- End fitting for the root of a drone's removable left foam wing; it locates the spar sleeves and an electrical plug.
- Datum: the leading edge of the root section, on the joint plane with the fuselage. The foam begins 13 mm outboard.
- Section: 283 mm chord, 10 % thick, 1.5 % camber.
- All centres lie 4.5 mm above the chord line.
  - 88 mm aft: sleeve of 18 mm outside, over a 16 mm tube.
  - 171 mm aft: sleeve of 14 mm, over a 12 mm tube.
  - Both sleeves end 2 mm from the joint plane.
  - 124 mm aft: plug with a flange of 39 x 12.5, its back 4 mm deep; body 27 x 10.5; screws 33.3 mm apart.
  - 153 mm aft: an M4 thumb screw from the fuselage reaches 12 mm in and pulls the wing home with about 250 N.
- The tubes carry the wing's lift.
- 300 a year.

Tube seats and plug must keep their places over many fittings, so the rib is moulded in glass-filled nylon, PA6-GF30. It is a tray: a 2 mm floor at the joint plane, a 1.6 mm rim that follows the section, and thin webs between cells open to the foam. The open side takes glue and lets the core draw. Walls have 0.6 to 1° of draft and rounded feet.

Rings of 21 and 17 mm hold the sleeves, which stop against the floor. The tubes pass through holes of 16.5 and 12.5 mm, flared at the face to guide them in.

The plug's flange sits in a recess 4 mm deep. Its window is only 0.3 mm larger than the body, so this half is the fixed one.

The thumb screw pulls on an M4 insert, set from the foam side against a shoulder. That shoulder has about 3.4 mm², so 250 N gives 73 MPa even if the insert's knurl held nothing.

CAD program (build123d, mm):

```python
"""Left wing rib. x runs outboard, y aft and z up, from the aircraft's origin; the brief's datum lies at (111, 4, 117)."""

import math
from collections import namedtuple
from functools import cache
from build123d import *

ADD = Mode.ADD
CUT = Mode.SUBTRACT
DRAFT, BORE_DRAFT = 1, 0.6  # degrees, on injection-moulded pieces
WING = [(124, 4, 287, 117), (423, 2, 283, 118), (700, 2, 275, 119), (790, 6, 270, 120), (860, 15, 265, 122), (930, 33, 262, 125),
        (990, 64, 261, 128), (1040, 107, 261, 130), (1075, 148, 260, 132), (1098, 190, 260, 133), (1110, 222, 259, 133)]
WING_FOIL = (0.1, 0.015)
EDGE_T = 3  # blunt trailing edges
FUSELAGE_RIB_X, WING_RIB_X, RIB_WALL, RIB_RIM = (99, 111), (111, 124), 2, 1.6
RIB_FILLET, RIB_CORNER = RIB_RIM / 2, 1  # radii inside a rib: between its walls and its floor, and between two walls
SPAR_Z, FRONT_Y, REAR_Y = 121.5, 92, 175
FRONT_TUBE, REAR_TUBE = (16, 13, 420), (12, 10, 423)  # cross tubes: outside, bore, half length
TUBE_PLAY, END_ROOM = 0.2, 3  # round a cross tube in its sleeve, and beyond each of its ends
FRONT_SLEEVE = (18, (113, 474))
REAR_SLEEVE = (14, (113, REAR_TUBE[2] + END_ROOM))
PLUG_Y, PLUG_FLANGE, PLUG_BODY, PLUG_HOLES, PLUG_RECESS = 128, (39, 12.5), (27, 10.5), 33.3, 4  # D-sub 7W2
PLUG_FLOAT = 0.6
LOCK_Y = 157
LOCK_TUBE = (8, 6, (53, 109))
INSERT_D, INSERT_DEPTH = 5, 7  # seat of its heat-set M4 insert, which the screw draws against the shoulder
PILOT = 1.7


def about(middle, size):
    return middle - size / 2, middle + size / 2


def grown(limits, by):
    return limits[0] - by, limits[1] + by


def across(axis, limits):
    """The sketch plane of a feature along that axis. Its points are (y, z), (x, z) or (x, y)."""
    return {"x": Plane.YZ.offset(limits[0]), "y": Plane.XZ.offset(-limits[1]), "z": Plane.XY.offset(limits[0])}[axis]


def prism(axis, limits, corners, mode=ADD, at=Location(), draft=0):
    """Extrudes an outline; a corner's third number is its radius. With draft it narrows towards the second limit, or along y towards the first."""
    with BuildSketch() as outline:
        Polygon(*[c[:2] for c in corners], align=None)
        for x, y, radius in (c for c in corners if len(c) > 2 and c[2]):
            fillet(outline.vertices().sort_by_distance((x, y, 0))[0], radius)
    plane = Plane(at * across(axis, limits).location)
    extrude(plane.from_local_coords(outline.sketch), limits[1] - limits[0], dir=plane.z_dir, taper=draft, mode=mode)


def block(x, y, z, r=0, along="z", mode=ADD, at=Location(), draft=0):
    """A box whose edges along one axis are rounded."""
    limits, u, v = {"x": (x, y, z), "y": (y, x, z), "z": (z, x, y)}[along]
    prism(along, limits, rectangle(u, v, r), mode, at, draft)


def rectangle(u, v, r=0):
    return [(u[0], v[0], r), (u[1], v[0], r), (u[1], v[1], r), (u[0], v[1], r)]


def round_boss(axis, limits, d, *centres, mode=ADD, at=Location()):
    with BuildSketch() as circles:
        with Locations(*(centres or [(0, 0)])):
            Circle(d / 2)
    plane = Plane(at * across(axis, limits).location)
    extrude(plane.from_local_coords(circles.sketch), limits[1] - limits[0], dir=plane.z_dir, mode=mode)


def post(axis, ends, d, *centres, draft=DRAFT, mode=ADD):
    """A round boss or core pin along x or z, of diameter d at its second end and wider at its first."""
    length, plane = abs(ends[1] - ends[0]), across(axis, ends)
    for centre in centres:
        root = Plane(plane.from_local_coords((*centre, 0)), z_dir=plane.z_dir * math.copysign(1, ends[1] - ends[0]))
        add(Solid.make_cone(d / 2 + length * math.tan(math.radians(draft)), d / 2, length, root), mode=mode)


def bore(axis, limits, d, *centres, lead=(0, 0), at=Location()):
    """Holes, with a lead-in chamfer at the lower and at the upper limit."""
    round_boss(axis, limits, d, *centres, mode=CUT, at=at)
    for end, size, inward in zip(limits, lead, (1, -1)):
        for centre in (centres or [(0, 0)]) if size else []:
            plane = across(axis, (end, end))
            mouth = Plane(plane.from_local_coords((*centre, 0)), z_dir=plane.z_dir * (-inward if axis == "y" else inward))
            add(Solid.make_cone(d / 2 + size, d / 2, size, Plane(at * mouth.location)), mode=CUT)


def foil_z(row, shape, y):
    """Lower and upper skin of an aerofoil of the four-digit family at y."""
    (_, nose, tail, z), (thickness, camber) = row, shape
    chord, s = tail - nose, max(y - nose, 0) / (tail - nose)
    half = 5 * thickness * chord * (0.2969 * s ** 0.5 - 0.126 * s - 0.3516 * s ** 2 + 0.2843 * s ** 3 - 0.1036 * s ** 4) + EDGE_T / 2 * s
    line = z + camber * chord * ((0.8 * s - s * s) / 0.16 if s < 0.4 else (0.2 + 0.8 * s - s * s) / 0.36)
    return line - half, line + half


def foil(x, row, shape, inset=0):
    ys = [row[1] + (row[2] - row[1]) * (0.3 * (1 - math.cos(math.pi * k / 10)) + 0.4 * (k / 10) ** 2) for k in range(11)]
    points = [Vector(x, y, foil_z(row, shape, y)[1]) for y in ys[::-1]] + [Vector(x, y, foil_z(row, shape, y)[0]) for y in ys[1:]]
    if inset:
        loop = [points[-1], *points, points[0]]
        points = [p + Vector(1, 0, 0).cross((p - a).normalized() + (b - p).normalized()).normalized() * inset for a, p, b in zip(loop, points, loop[2:])]
    return Wire([Edge.make_spline(points, parameters=list(range(len(points)))), Edge.make_line(points[-1], points[0])])


def foil_cell(x, row, shape, y, mode=CUT, draft=0):
    """The hollow of a rib between two places on the chord."""
    ys = [y[0] + (y[1] - y[0]) * k / 4 for k in range(5)]
    prism("x", x, [(v, foil_z(row, shape, v)[0] + RIB_RIM) for v in ys] + [(v, foil_z(row, shape, v)[1] - RIB_RIM) for v in ys[::-1]], mode, draft=draft)


Moulding = namedtuple("Moulding", "outer under over")  # the plain body, the hollows that the core forms, and those that the cavity forms


def moulded(form):
    with BuildPart() as piece:
        add(form.outer)
        for room in filter(None, (form.under, form.over)):
            add(room, mode=CUT)
    return piece.part


RIB_CELLS = [(8, 26), (27.4, 52), (53.4, 78), (79.4, 170), (180, 210), (211.4, 244), (245.4, 276)]


def upright_corners(hollows):
    """The edges along x at which two walls of a hollow meet at an angle."""
    def angle(edge):
        first, *others = (face.normal_at(edge.center()) for face in hollows.faces() if edge in face.edges())
        return max((first.get_angle(other) for other in others), default=0)

    return [edge for edge in hollows.edges() if abs((edge % 0.5).X) > 0.9 and angle(edge) > 20]


@cache
def root_rib_form(on_wing):
    """One of the two black ribs at a wing root: a tray that is open towards the foam, with rings for the tubes and a seat for the plug."""
    face, back = WING_RIB_X if on_wing else FUSELAGE_RIB_X[::-1]
    deep = lambda depth: face + math.copysign(depth, back - face)
    floor, plug_floor = deep(RIB_WALL), deep(PLUG_RECESS + RIB_WALL)
    play = 0.3 if on_wing else 2 * PLUG_FLOAT + 0.4  # the plug is located by its window, and the socket floats in its own
    recess = [about(middle, size + 2 * PLUG_FLOAT + 0.6) for middle, size in zip((PLUG_Y, SPAR_Z), PLUG_FLANGE)]
    screws = [(y, SPAR_Z) for y in about(PLUG_Y, PLUG_HOLES)]
    if on_wing:  # y, the ring, its seat, the hole through the wall
        rings = [(y, d + 3, d + 0.1, tube[0] + 0.5) for y, (d, _), tube in ((FRONT_Y, FRONT_SLEEVE, FRONT_TUBE), (REAR_Y, REAR_SLEEVE, REAR_TUBE))] + [(LOCK_Y, 9, 4.4, 4.4)]
    else:
        rings = [(y, d + 3.4, d + TUBE_PLAY, d + TUBE_PLAY) for y, d in ((FRONT_Y, FRONT_TUBE[0]), (REAR_Y, REAR_TUBE[0]))] + [(LOCK_Y, 10.8, LOCK_TUBE[0] + 0.1, 4.6)]
    with BuildPart() as outer:
        inset = abs(back - face) * math.tan(math.radians(DRAFT))
        add(Solid.make_loft([foil(back, WING[0], WING_FOIL), foil(face, WING[0], WING_FOIL, inset)], ruled=True))
    with BuildPart() as under:
        for cell in RIB_CELLS:
            foil_cell((back, floor), WING[0], WING_FOIL, cell, ADD, BORE_DRAFT)
        for y, ring, _, _ in rings:
            post("x", (face, back), ring, (y, SPAR_Z), mode=CUT)
        fillet(upright_corners(under.part), RIB_CORNER)
        block((face, plug_floor), grown(recess[0], 1.4), grown(recess[1], 1.4), 2.5, "x", CUT, draft=DRAFT)
        fillet(under.edges().filter_by(lambda edge: abs(edge.center().X - floor) < 0.01), RIB_FILLET)
        post("x", (face, deep(11)), 4.6, *screws, mode=CUT)
        for y, _, seat, _ in rings:
            post("x", (back, floor), seat, (y, SPAR_Z))
    with BuildPart() as over:
        block((face, deep(PLUG_RECESS)), *recess, 1.5, "x", draft=DRAFT)
        block(sorted((face, plug_floor)), about(PLUG_Y, PLUG_BODY[0] + play), about(SPAR_Z, PLUG_BODY[1] + play), 1.5, "x")
        round_boss("x", sorted((face, deep(11))), PILOT, *screws)
        for y, _, _, hole in rings:
            round_boss("x", sorted((face, floor)), hole, (y, SPAR_Z))
            post("x", (face, deep(0.5)), hole, (y, SPAR_Z), draft=35)
    return Moulding(outer.part, under.part, over.part)


@cache
def make_left_wing_rib():
    with BuildPart() as rib:
        add(moulded(root_rib_form(True)))
        bore("x", (WING_RIB_X[1] - INSERT_DEPTH, WING_RIB_X[1]), INSERT_D, (LOCK_Y, SPAR_Z))
    return rib.part


result = make_left_wing_rib()
```
